In a quadcopter's outrunner motor this part holds the magnets and closes their magnetic circuit from outside. The magnet ring is 39.94 mm across and 8 mm long, and lies 6.6 to 14.6 mm below the motor's mounting face. At 16.5 mm below that face the part meets a 42 mm shoulder on the aluminium bell, over a spigot 40.05 mm across and 1.8 mm high. The fixed base, also 42 mm across, ends 6.0 mm below the face and must not be touched. The part spins at up to 5,200 rpm, passes on 0.49 N m and works in open air. A year's need is 2,000.

The flux has to return behind the magnets, so the ring must be magnetic: C45 steel. A 40 mm bore leaves 0.03 mm all round for the magnets' adhesive and gives a 0.05 mm press on the spigot. If the ring took all of that stretch, its stress would be 206,000 × 0.05 / 40 = 258 MPa, which is below yield; the aluminium spigot takes part of it.

The outside is 42 mm, flush with bell and base, which makes the wall 1 mm. The ring runs from 6.4 to 16.5 mm below the mounting face, so it clears the fixed base by 0.4 mm and seats on the bell's shoulder. A 0.3 mm chamfer at that end leads it onto the spigot.

It is turned, bored and parted from tube in one chucking, which keeps the thin wall even and the rotor easier to balance. Paint protects the steel outside. The bore and the end that seats on the bell stay bare, since a coat there would take up the 0.03 mm for the magnets' adhesive and spoil the press.

The model, in build123d:

```python
"""Rotor ring. Steel return path behind the magnets."""

from build123d import *

MOTOR_D = 42
RING_BORE, RING_TOP = 40, 6.4
BELL_SEAT = 16.5
EDGE = 0.3                          # lead-in and edge break of turned pieces
profile = [(RING_BORE / 2, -RING_TOP), (MOTOR_D / 2, -RING_TOP), (MOTOR_D / 2, -BELL_SEAT),
                   (RING_BORE / 2 + EDGE, -BELL_SEAT), (RING_BORE / 2, EDGE - BELL_SEAT)]

with BuildPart() as part:
    with BuildSketch(Plane.XZ):
        Polygon(*profile, align=None)
    revolve(axis=Axis.Z)

result = part.part
```
